- Catches the metal vapour of each arc before it can coat the ceramic wall of a vacuum interrupter. It floats electrically.
- Datum: mid-height of a ledge inside the ceramic, 3 mm high with a 64.6 mm bore and 1 mm root fillets. Elsewhere the bore is 71 mm. The part is held here and goes in from below.
- Contacts, 56 mm across, meet 34 mm below the datum; the upper one rises 11 mm in service, 13 at most.
- A moving shield 53.8 mm across rises to 7.7 mm above the datum.
- Live end shields, 63.4 mm across, end 39.5 mm above and 106.5 mm below.
- 75 kV impulse between the ends, so no sharp edges.
- Furnace near 800 °C; the ceramic expands less than metal.
- One per interrupter, 50,000 a year.

Vapour leaves the contact gap in straight lines, so the shield runs from 70 mm below the ledge to 20 above. That leaves 36.5 and 19.5 mm to the live end shields.

It is drawn from 0.8 mm stainless. Round the contacts it bellies out to 69 mm, giving them 5.7 mm of gap. The lower end narrows to 65 mm and the upper to 64. Both curl inward through 270 degrees, which hides the cut edges and leaves mouths of 58.6 and 57.6 mm.

A 63 mm waist sits in the ledge. The belly's square shoulder meets the lower flank. The part above must pass the 64.6 mm bore before its bead is rolled out. A curl as wide as the lower one, 65 mm, would be 0.4 mm too wide, and a finished curl can't be rolled out like plain tube. So the tube and curl above the bead are 64 mm across. That leaves 0.3 mm a side in the bore, and a 57.6 mm mouth that the 56 mm contacts still pass. Shoulder and bead then nip the ledge.

I don't braze it, because steel outgrows alumina by about 0.27 mm on the radius at furnace heat. The waist has 0.8 mm of room and simply slides. The grip is friction alone, which is the price of this choice.

The part in build123d (millimetres):

```python
"""Vapour shield. Its waist, at z = 0, holds the bare ledge between the belly and a bead that is rolled after fitting. Drawn upside down, with the belly toward +z; in use it hangs belly down."""

from build123d import *

LEDGE_H = 3
SHIELD_T, BEND_R, CURL_ANGLE = 0.8, 0.8, 270
CURL_R = BEND_R + SHIELD_T
VAPOUR_D, VAPOUR_BELLY, VAPOUR_BELOW, VAPOUR_ABOVE = 65, 69, 70, 20  # lengths from the ledge
VAPOUR_WAIST, VAPOUR_MOUTH, VAPOUR_CONE, BEAD_H = 63, 4, 6, 2.5
VAPOUR_TOP = 64  # tube and curl above the bead, which pass the ledge's 64.6 mm bore


def round_sheet(middle, t):
    """Sheet of thickness t about that middle line of its half section."""
    with BuildPart() as sheet:
        with BuildSketch(Plane.XZ):
            trace(middle, t)
        revolve(axis=Axis.Z)
    return sheet.part


neck, top, tube, belly = ((d - SHIELD_T) / 2 for d in (VAPOUR_WAIST, VAPOUR_TOP, VAPOUR_D, VAPOUR_BELLY))
low, high, bend = CURL_R - VAPOUR_ABOVE, VAPOUR_BELOW - CURL_R, BEND_R + SHIELD_T / 2
waist = (LEDGE_H + SHIELD_T) / 2
flank = belly - top
with BuildLine() as middle:
    FilletPolyline((top, low), (top, -waist - flank - BEAD_H), (belly, -waist - BEAD_H), (belly, -waist),
                   (neck, -waist), (neck, waist), (belly, waist), (belly, high - VAPOUR_MOUTH - VAPOUR_CONE),
                   (tube, high - VAPOUR_MOUTH), (tube, high), radius=bend)
    JernArc((top, low), (0, -1), bend, -CURL_ANGLE)
    JernArc((tube, high), (0, 1), bend, CURL_ANGLE)

result = round_sheet(middle.line, SHIELD_T)
```
